- The middle of the wheel that turns a rubber track round at the rear of a crawler; it joins hub and rim.
- Datum: the wheel's axis and mid-plane.
- Hub: steel, 64 mm outside where this part sits.
- Rim: steel ring, 184 mm inside and 20 mm wide, centred on the mid-plane.
- The track's guide horns pass on both sides of the rim, from 13 mm off the mid-plane.
- At peak drive each run of the track pulls with 4.15 kN, so the wheel carries 8.3 kN radially while it turns.
- Mud, stones and rain.
- Low weight is welcome.
- Two per machine, 600 a year.

A flat disc carries a radial load in its own plane, so for that it needs neither ribs nor dishing; the horns' push from the side is to be tested. I cut it by laser from 6 mm S235, which welds readily to hub and rim.

The outside is 183.6 mm and the bore 64.4 mm. That leaves 0.2 mm all round at each joint, so the parts drop together and centre themselves before welding.

Six 40 mm holes on a 128 mm circle take out 0.36 kg. Between them stand bridges 24 mm wide. If only two carry the load, the stress is 8,300 / (2 × 24 × 6) = 29 MPa. About 12 mm of metal stays inside the holes and 8 mm outside, enough for an unbroken ring beside each weld.

CAD program (build123d, mm):

```python
"""Idler web."""

import math
from functools import cache
from build123d import *

IDLER_R = 100
IDLER_RIM = 8
IDLER_WEB = 6
HUB_WAIST = 64
Z = Vector(0, 0, 1)
CUT = Mode.SUBTRACT


def polar(r, angle):
    return r * math.cos(math.radians(angle)), r * math.sin(math.radians(angle))


def ring(d, count, first=0):
    """Points on a bolt circle."""
    return [polar(d / 2, first + 360 * k / count) for k in range(count)]


def rod(start, way, d, length, mode=Mode.ADD):
    with Locations(Location(Plane(start, z_dir=way))):
        Cylinder(d / 2, length, align=(Align.CENTER, Align.CENTER, Align.MIN), mode=mode)


def holes(points, d, start, end, plane=Plane.XY):
    """Holes between two heights over a plane."""
    with Locations(*[plane.location * Pos(*p, (start + end) / 2) for p in points]):
        Cylinder(d / 2, end - start, mode=CUT)


@cache
def make_idler_web():
    with BuildPart() as piece:
        rod((0, 0, -IDLER_WEB / 2), Z, 2 * (IDLER_R - IDLER_RIM) - 0.4, IDLER_WEB)
        holes([(0, 0)], HUB_WAIST + 0.4, -IDLER_WEB, IDLER_WEB)
        holes(ring(128, 6, 10), 40, -IDLER_WEB, IDLER_WEB)
    return piece.part


result = make_idler_web()
```
